This is the housing of a rotary valve that shuts a sample line at up to 5 bar. Depths in mm run back from its front face; angles start at the right, seen from the front.

- Stator: 35 flange on the face, 19.46 spigot 1.5 deep, four M3 screws on radius 13 at 45, 135, 225 and 315 degrees.
- Rotor: 19.4 across, to depth 5. A spring behind it pushes a 19 x 6 ball bearing backwards with 88 N; the bearing's back is at 29.
- Stop collar: 18 across, depth 31.5 to 36.5. Its M3 set screw, at 34, reaches radius 15 and must stop at ±45 degrees. The motor gives 250 N mm.
- Motor plate at 40: M3 screws on radius 14 at 90, 180 and 270 degrees. Screw heads in front of it fill 21.5 across, 2.5 deep.
- Leaks must leave downwards, ahead of the bearing, by an M5 hose barb with an 8 mm hexagon.

The surrounding notch is 39 wide. 200 a year.

Nearly everything here is round and on one axis, so the body is turned from 6061-T6 bar, 35 mm across like the stator and 40 mm long. It is anodised black.

From the front, a 19.5 mm bore takes spigot, rotor and spring. It narrows to 18.99 mm, a light press fit for the bearing. Behind the bearing a shoulder 2 mm thick takes the spring's thrust, at 88 / (π x 19 x 2) = 0.7 MPa in shear. The rear bore is 22 mm, which clears the collar and the motor's screw heads.

A notch milled into the rear wall on the right is the valve's stop. Its flanks lie 90 degrees apart and are set outwards by 1.5 mm, the screw's radius, so the shaft itself turns 90 degrees. The motor presses the screw on a flank with about 250 / 13 = 19 N. The three rear threads avoid the notch.

The M5 drain enters at depth 6, beside the seal, so a leak gets out before it reaches the bearing. A 10 mm flat seats the barb's hexagon.

CAD program (build123d, mm):

```python
"""Valve body."""

import math
from build123d import *

X, Y, Z = Vector(1, 0, 0), Vector(0, 1, 0), Vector(0, 0, 1)
CUT = Mode.SUBTRACT
UP = (Align.CENTER, Align.CENTER, Align.MIN)
PITCH = {2.5: 0.45, 3: 0.5, 4: 0.7, 5: 0.8, 6: 1}
DEEP, LONG_M3 = {3: 7, 4: 9.5}, 9.5  # blind threads
VALVE_D, VALVE_L, VALVE_BORE = 35, 40, 19.5
BEARING_D, BEARING_W, BEARING_Z, SHOULDER_Z, STOP_Z, SWING = 19, 6, -29, -31, -34, 90
WEEP, WEEP_FACE = Vector(0, -16.7, -6), 10  # a leak at the seal leaves by an M5 barb here, ahead of the bearing
BEARING_SEAT = BEARING_D - 0.01
NOTCH_DEEP = VALVE_L + STOP_Z + 2.5


def at(point, way=Z, across=None):
    """A place whose z points along way."""
    return Location(Plane(Vector(point), x_dir=across or (Y if abs(way.X) > 0.9 else X), z_dir=way))


def polar(r, degrees):
    return r * math.cos(math.radians(degrees)), r * math.sin(math.radians(degrees))


def rods(points, way, d, length, mode=Mode.ADD):
    with Locations(*[at(p, way) for p in points]):
        Cylinder(d / 2, length, align=UP, mode=mode)


def holes(points, way, d, depth):
    rods(points, way, d, depth, CUT)


def tapped(points, way, d, depth=None):
    """Blind threads, drilled two pitches deeper."""
    depth = depth or DEEP[d]
    holes(points, way, d, depth)
    holes(points, way, d - PITCH[d], depth + 2 * PITCH[d])


def turned(profile):
    with BuildPart() as part:
        with BuildSketch(Plane.XZ):
            Polygon(*profile, align=None)
        revolve(axis=Axis.Z)
    return part.part


STATOR_SCREWS = [polar(13, 45 + 90 * k) for k in range(4)]
BODY_SCREWS = [polar(14, a) for a in (90, 180, 270)]
BODY_INSIDE = [(VALVE_BORE / 2, 0), (VALVE_BORE / 2, BEARING_Z + BEARING_W + 1), (BEARING_SEAT / 2, BEARING_Z + BEARING_W), (BEARING_SEAT / 2, BEARING_Z), (8, BEARING_Z), (8, SHOULDER_Z), (11, SHOULDER_Z), (11, -VALVE_L)]


def stop_notch():
    """Its flanks stop the shaft's M3 set screw."""
    with BuildSketch(Plane.XY.offset(-VALVE_L)) as notch:
        with Locations((-1.5 / math.sin(math.radians(SWING / 2)), 0)):
            Polygon((0, 0), polar(30, -SWING / 2), polar(30, SWING / 2), align=None)
        fillet(notch.vertices(), 3.5)
    return notch.sketch


with BuildPart() as body:
    add(turned([(VALVE_D / 2, -VALVE_L), (VALVE_D / 2, 0), *BODY_INSIDE]))
    extrude(stop_notch(), amount=NOTCH_DEEP, mode=CUT)
    holes([WEEP], -Y, WEEP_FACE, 2)
    holes([WEEP], Y, 5, -WEEP.Y)
    tapped([(x, y, 0) for x, y in STATOR_SCREWS], -Z, 3, LONG_M3)
    tapped([(x, y, -VALVE_L) for x, y in BODY_SCREWS], Z, 3)

result = body.part
```
